Inside an actuator's tube a bronze nut slides 400 mm, and needs a liner that also trips the end switches. 6,000 a year, greased, -15 to +55 °C.

The nut's body is 26 mm across, with three lugs 8 mm wide and 35.6 mm across at 0, 180 and 270 degrees, and 4 mm root radii. The liner slips on from the front and has 20 mm between a flange and a jam nut. The lugs run in tracks 11.8 mm wide; their ribs start 15 mm from the axis and their floors lie at 19.8 mm. The lugs press with 430 N each at worst.

At 90 degrees, switches lie on a board whose face is 17.9 mm from the axis. Their bodies start at 15.2 mm and reach 5.8 mm to each side of the midline; lips on the tube begin at 10.2 mm. Plungers point outward on both sides, to 8.3 mm, at heights of 15.8 to 17.3 mm. They trip at 0.5 mm and bottom at 2.5. Assemblers mustn't be able to fit it backwards.

Acetal slides well on aluminium, and moulding gives liner and cams in one shot. The bronze lugs carry the torque, so the plastic is only squeezed between lug and rib. The lugs' flanks are parallel, 8.2 mm apart inside and 11.4 mm outside, so they bear over their whole length and see about 9 MPa. A draft of 0.6 degrees would thin the wall from 1.6 mm at the middle to 1.4 mm at the ends; under 430 N a new liner would then bear on only some 5 mm at the middle, at about 40 MPa on average and 80 MPa at the peak, where acetal yields at about 65. Acetal releases from 10 mm of depth without draft.

The wall is 1.6 mm, with 0.1 mm of play on the nut. That makes the lugs 11.4 mm wide in an 11.8 mm track, and leaves 0.3 mm to the track's floor. The length of 19.8 mm leaves it free between flange and jam nut. The lugs' ends are bevelled.

Two cams, 3 mm thick, stand astride the switches with their inner faces 6.7 mm from the midline, and clear the tube's lips by 0.5 mm. On their flats a plunger is pressed 1.6 mm, well past its trip and short of its bottom. Ramps of 30 degrees at both ends let the plungers ride on from either direction.

Both halves are mirror images, as are both sides, so it works either way round. The mould parts at the middle, with 0.6 degrees of draft each way on the cams and none on the liner, and the gate is in a lug.

The part in FreeCAD (millimetres):

```python
"""Guide ring. A liner that is only squeezed between the nut's lugs and the tube's tracks. Two like cams work the switches, so it fits either way round."""

import FreeCAD as App
import Part
from FreeCAD import Vector
from math import hypot, radians, tan

TUBE_W = 44
TUBE_WALL = 2.2
TUBE_IN = TUBE_W / 2 - TUBE_WALL
TRACKS = (0, 180, 270)
NUT_SEAT_D = 26
GUIDE_L = 20
LUG_W, LUG_D, LUG_ROOT = 8, 35.6, 4  # three bronze lugs take the screw's torque into the tube's tracks
GUIDE_WALL = 1.6
GUIDE_PLAY = 0.2
RING_DRAFT = 0.6  # on the cams only: the lugs' flanks are parallel, to bear over their whole length
CAM_X, CAM_T, CAM_Y, CAM_RISE, CAM_ANGLE = 6.7, 3, 17.3, 2.2, 30
CAM_FLAT = (GUIDE_L - GUIDE_PLAY) / 2 - CAM_RISE / tan(radians(CAM_ANGLE))

O, X, Z = Vector(0, 0, 0), Vector(1, 0, 0), Vector(0, 0, 1)
half, skin = (GUIDE_L - GUIDE_PLAY) / 2, GUIDE_PLAY / 2 + GUIDE_WALL


def face(points):
    return Part.Face(Part.makePolygon(points + points[:1]))


def lugged(grown):
    """The drive nut's section with its three lugs, grown by so much all round, over the ring's length."""
    radius, width = NUT_SEAT_D / 2 + grown, LUG_W + 2 * grown
    core = Part.makeCylinder(radius, 2 * half, Vector(0, 0, -half))
    lug = Part.makeBox(LUG_D, width, 2 * half, Vector(0, -width / 2, -half))
    body = core.multiFuse([lug.rotated(O, Z, angle) for angle in TRACKS]).removeSplitter()
    roots = [e for e in body.Edges if abs(hypot(e.CenterOfMass.x, e.CenterOfMass.y) - radius) < 0.01]
    body = body.makeFillet(LUG_ROOT - grown, roots)
    # the cylinder's seam is turned to +y, where there is no lug
    return body.common(Part.makeCylinder(LUG_D / 2 + grown, 2 * half, Vector(0, 0, -half)).rotated(O, Z, 90))


ring = lugged(skin)
ring = ring.makeFillet(0.5, [e for e in ring.Edges if e.BoundBox.ZLength > 1 and hypot(e.CenterOfMass.x, e.CenterOfMass.y) > LUG_D / 2])

# upper half of one cam
sections = []
for z in (0, half):
    inset = z * tan(radians(RING_DRAFT))
    x0, x1, y0, y1 = CAM_X + inset, CAM_X + CAM_T - inset, inset, CAM_Y - inset
    sections.append(Part.makePolygon([Vector(x0, y0, z), Vector(x1, y0, z), Vector(x1, y1, z), Vector(x0, y1, z), Vector(x0, y0, z)]))
cam = Part.makeLoft(sections, True, True)
cam = cam.makeFillet(0.5, [e for e in cam.Edges if e.BoundBox.ZLength > 1 and e.CenterOfMass.y > CAM_Y - 1])

y = NUT_SEAT_D / 2 + skin + 0.1  # the ramps' cut stays clear of the liner
low = 2 * CAM_FLAT - half
ramp = face([Vector(0, y, half), Vector(CAM_X + CAM_RISE, y, half), Vector(CAM_X - CAM_RISE, y, low), Vector(0, y, low)])
cam = cam.cut(ramp.extrude(Vector(0, CAM_Y, 0)))

cams = [cam, cam.mirror(O, X)]
cams += [c.mirror(O, Z) for c in cams]
ring = ring.multiFuse(cams).removeSplitter()

lead_in = face([Vector(0, TUBE_IN, half - 0.8), Vector(0, TUBE_IN, half), Vector(0, TUBE_IN - 0.8, half)]).revolve(O, Z, 360)  # lead-in of the lugs
ring = ring.cut(lead_in).cut(lead_in.mirror(O, Z))
ring = ring.cut(lugged(GUIDE_PLAY / 2))

result = ring.removeSplitter()
Part.show(result)
```
